A small pinion turns freely on a fixed, hardened 1 mm pin in a servo's gear train. It carries one wheel and drives the next. Heights are from the underside of the carried wheel.

The carried wheel is steel, 0.7 thick, and brings in 0.105 N m at stall. It is pushed on from below, and its hole will be cut to suit your pinion.

The driven wheel has 25 teeth, module 0.3, 20°, shift -0.45, 7.8 over the tips. It lies from z 0.95 to 2.55, 5.1 mm away, with 0.02 of backlash in the mesh.

Thrust faces are the end of another gear at z -0.15 and a boss at z 2.80. A wheel whose tips come within 1.05 mm of the pin's axis passes just below, at z -0.25.

Expect 600 rpm, both directions, grease, and many stalls. Make 3,000 a year.

The pinion needs 9 teeth: 5.1 centres at module 0.3 make 34, less the wheel's 25. A shift of +0.45 almost removes undercut and thickens the roots. Tips are at 3.5.

At stall the mesh force is 0.105 N m / 1.35 mm = 78 N, on a face of only 1.6. That calls for 16MnCr5, case hardened to 60 HRC.

I hob the teeth over the full length, then turn them down to 3.0 over the lowest 0.7. The wheel presses onto this toothed stub up to the shoulder above it, so the teeth carry the torque. A small lead-in starts it.

Below the wheel a plain end, 1.8 across and 0.12 long, takes the thrust and stays inside the passing wheel's tips. Both ends have 0.03 of play. The bore is reamed to 1.025, which leaves 0.6 mm of metal under the teeth and some allowance for movement in hardening.

The part in CadQuery (millimetres):

```python
"""Pinion 3."""

import math
import cadquery as cq

BOTTOM_H, MIDDLE_H, TOP_H = 16, 8, 10.5
FINE_LEAD_IN = 0.1
LUG_OUT = 6
BOTTOM_Z = LUG_OUT
MIDDLE_Z = BOTTOM_Z + BOTTOM_H
TOP_Z = MIDDLE_Z + MIDDLE_H
ROOF_Z = TOP_Z + TOP_H


class Gear:
    def __init__(self, module, teeth, shift, tip_d, pressure_angle, thinning):
        self.module, self.teeth, self.shift = module, teeth, shift
        self.tip_d, self.pressure_angle, self.thinning = tip_d, pressure_angle, thinning


MODULE, PRESSURE_ANGLE, ROOT_FILLET = 0.3, 20, 0.1


class Stage:
    def __init__(self, pinion, pinion_d, wheel, wheel_d, shift, face, backlash):
        self.pinion, self.pinion_d = pinion, pinion_d
        self.wheel, self.wheel_d = wheel, wheel_d
        self.shift, self.face, self.backlash = shift, face, backlash


STAGES = {
    1: Stage(7, 2.9, 21, 6.55, 0.55, 0.6, 0.05),
    2: Stage(8, 3.2, 26, 8.1, 0.5, 0.6, 0.04),
    3: Stage(9, 3.5, 25, 7.8, 0.45, 0.7, 0.03),
    4: Stage(9, 3.5, 25, 7.8, 0.45, 1.6, 0.02),
    5: Stage(10, 3.8, 28, 8.8, 0.35, 2.8, 0.02),
}
PINION = {n - 1: Gear(MODULE, s.pinion, s.shift, s.pinion_d, PRESSURE_ANGLE, s.backlash / 2) for n, s in STAGES.items()}
FACE = {n: s.face for n, s in STAGES.items()}
STUB_D = {1: 2.7, 2: 3.0, 3: 3.0, 4: 3.3}  # the pinion's teeth are turned down to this where its wheel sits
HUB_D = {1: 1.8, 2: 2.1, 3: 1.8, 4: 2.1}  # plain thrust end under the wheel, inside the tips of the wheel that passes it
THRUST, END_PLAY = 0.12, 0.03  # length of a hub, and play at each thrust face
WHEEL_GAP = 0.25
RUNNING_PLAY = {1: 0.03, 2: 0.03, 3: 0.025, 4: 0.025}
DECK_Z = TOP_Z
WHEEL_Z = {n: DECK_Z + END_PLAY + THRUST + sum(FACE[k] + WHEEL_GAP for k in range(1, n)) for n in range(1, 5)}
PIN_D = {1: 1, 2: 1.5, 3: 1, 4: 1.5}
UPPER_BEARING_WIDTH = 2.5  # MR95, the largest that the case takes round the spline
ROOF_LIP = 0.4
UPPER_BEARING_Z = ROOF_Z - ROOF_LIP - UPPER_BEARING_WIDTH
CEILING_Z = UPPER_BEARING_Z
BOSS_Z = WHEEL_Z[4] + FACE[4] + WHEEL_GAP


def polar(r, angle):
    return cq.Vector(r * math.cos(math.radians(angle)), r * math.sin(math.radians(angle)), 0)


def root_d(g):
    return g.module * (g.teeth - 2.5 + 2 * g.shift)


def half_tooth(g, r):
    """Half the angle of an involute tooth at radius r; the flank is radial inside the base circle."""
    alpha = math.radians(g.pressure_angle)
    pitch_r = g.module * g.teeth / 2
    thickness = g.module * (math.pi / 2 + 2 * g.shift * math.tan(alpha)) - g.thinning
    at_r = math.acos(min(pitch_r * math.cos(alpha) / r, 1))
    return math.degrees(thickness / (2 * pitch_r) + math.tan(alpha) - alpha - math.tan(at_r) + at_r)


def teeth(g):
    """Section of a spur gear, with a tooth on +X."""
    root, tip, pitch = root_d(g) / 2, g.tip_d / 2, 360 / g.teeth
    base = g.module * g.teeth / 2 * math.cos(math.radians(g.pressure_angle))
    radii = (base, (base + tip) / 2, tip)
    foot = half_tooth(g, base)
    toe = foot + math.degrees(ROOT_FILLET / root)
    tooth = []
    for side in (-1, 1):
        flank = [polar(r, side * half_tooth(g, r)) for r in radii]
        heel = polar(root + ROOT_FILLET, side * foot)
        tooth += [
            cq.Edge.makeThreePointArc(*flank),
            cq.Edge.makeLine(heel, flank[0]),
            cq.Edge.makeTangentArc(heel, polar(-1, side * foot), polar(root, side * toe)),
        ]
    tooth.append(cq.Edge.makeThreePointArc(*[polar(tip, side * half_tooth(g, tip)) for side in (-1, 0, 1)]))
    tooth.append(cq.Edge.makeThreePointArc(polar(root, toe), polar(root, pitch / 2), polar(root, pitch - toe)))
    axis = cq.Vector(0, 0, 0), cq.Vector(0, 0, 1)
    return cq.Wire.assembleEdges([edge.rotate(*axis, k * pitch) for k in range(g.teeth) for edge in tooth])


def pinion_ends(n):
    """Lower and upper end of pinion n, from the underside of its wheel."""
    above = {1: WHEEL_Z[3] - THRUST, 2: WHEEL_Z[4] - THRUST, 3: BOSS_Z, 4: CEILING_Z}[n]
    return -THRUST, round(above - END_PLAY - WHEEL_Z[n], 2)


n = 3

low, high = pinion_ends(n)
pinion = cq.Workplane("XY").newObject([teeth(PINION[n])]).toPending().extrude(high)

# Stub for the wheel, with a lead-in
r, outside = STUB_D[n] / 2, PINION[n].tip_d
stub = (
    cq.Workplane("XZ")
    .polyline([(r - FINE_LEAD_IN, 0), (outside, 0), (outside, FACE[n]), (r, FACE[n]), (r, FINE_LEAD_IN)])
    .close()
    .revolve(360, (0, 0, 0), (0, 1, 0))
)
hub = cq.Workplane("XY").circle(HUB_D[n] / 2).extrude(low)

result = (
    pinion.cut(stub)
    .union(hub)
    .faces(">Z")
    .workplane(origin=(0, 0, 0))
    .hole(PIN_D[n] + RUNNING_PLAY[n])
)
```
